- Holds a creasing wheel under a steered shank.
- Datum: lower end face of the shank's stub, on the steering axis.
- Stub: 19.96 mm across, 21 mm long up to its shoulder. It has a flat 9 mm from the axis, 8 mm long, centred 9 mm above the datum, and faces the way the wheel rolls, square to the axle.
- A collar 42 mm across begins at that shoulder.
- Wheel: 50 mm across, its axle crossing the steering axis at right angles 48 mm below the datum. With its bearing sleeves it is 13.9 mm wide.
- Axle: a 5 mm steel pin, 40 mm long, which must not turn or wander.
- The work's surface is 73 mm below the datum; keep at least 10 mm clear of it.
- Loads: 200 N upwards from the wheel; steering torque 0.6 N m, 1.8 N m at peak.
- The wheel is replaced by the user, so the fork comes off from below.
- Dust from paper and board. 150 a year.

The steering axis runs through the middle, so a round body is the natural form: turned from stainless 303, then slotted from its end. It is 42 mm across, like the collar above, with a 34 mm neck.

The slot is 14 mm wide, which leaves 0.1 mm beside the wheel's sleeves. It ends 7 mm above the rim. Each prong is 14 mm thick at its middle and holds about 13 mm of the axle. With 100 N a side the pin presses on its eye with 100 / (5 x 13) = 1.5 MPa. Both eyes are reamed in line to 4.98 mm, so the pin is a press fit and can't wander.

The prongs end 10 mm below the axle, 15 mm above the work, with a 4 mm chamfer and a small notch under each eye.

A 20 mm bore, 18 mm deep, takes the stub. Its floor bears on the stub's end, so creasing force doesn't load the set screw. That M5 screw presses on the flat and holds the torque by friction, there and at the bore's far wall: 1.8 N m / (0.15 x 19 mm) = about 630 N of screw force.

CAD program (CadQuery, mm):

```python
"""Wheel fork. Origin: on the steering axis, at the prongs' lower ends, 58 mm below the brief's datum; z points up and the axle lies along y.

The heights named below (SHANK_Z, AXLE_Z and those of the fork) are counted from a level 35 mm below that datum; FORK_Z is taken off them to reach the origin.
"""

import cadquery as cq

LEAD_IN = 0.5
PRESS = 0.02  # the eyes are reamed this much under the axle, which is pressed in
SHANK_Z = 35
SHANK_STUB_D = 20
FORK_Z, FORK_D, FORK_SHOULDER, FORK_NECK_D, FORK_TOP, FORK_GAP, FORK_CROWN, FORK_TIP, FORK_NOTCH, FORK_SCREW_Z = -23, 42, 31, 34, 53, 14, 19, 4, (3, 5), 44
AXLE_Z = -13
AXLE_D = 5

fork = (
    cq.Workplane("XZ")
    .polyline([
        (0, FORK_Z),
        (FORK_D / 2 - FORK_TIP, FORK_Z),
        (FORK_D / 2, FORK_Z + FORK_TIP),
        (FORK_D / 2, FORK_SHOULDER - 1),
        (FORK_D / 2 - 1, FORK_SHOULDER),
        (FORK_NECK_D / 2, FORK_SHOULDER),
        (FORK_NECK_D / 2, FORK_TOP - LEAD_IN),
        (FORK_NECK_D / 2 - LEAD_IN, FORK_TOP),
        (SHANK_STUB_D / 2 + LEAD_IN, FORK_TOP),
        (SHANK_STUB_D / 2, FORK_TOP - LEAD_IN),
        (SHANK_STUB_D / 2, SHANK_Z),
        (0, SHANK_Z),
    ])
    .close()
    .revolve(360, (0, 0), (0, 1))
)

gap = (
    cq.Workplane("XY", origin=(0, 0, FORK_Z))
    .box(2 * FORK_D, FORK_GAP, FORK_CROWN - FORK_Z, centered=(True, True, False))
    .edges("|X and >Z")
    .fillet(1.5)
)
notch = cq.Workplane("XY", origin=(0, 0, FORK_Z)).box(
    FORK_NOTCH[0], 2 * FORK_D, FORK_NOTCH[1], centered=(True, True, False)
)
screw = cq.Workplane("YZ").center(0, FORK_SCREW_Z).circle(5 / 2).extrude(FORK_D)
fork = fork.cut(gap).cut(notch).cut(screw)

# axle eyes, with a lead-in on one side
fork = (
    fork.copyWorkplane(cq.Workplane("XZ", origin=(0, -FORK_D / 2, 0)))
    .pushPoints([(0, AXLE_Z)])
    .cskHole(AXLE_D - PRESS, AXLE_D - PRESS + 2 * LEAD_IN, 90)
)

result = fork.translate((0, 0, -FORK_Z))
```
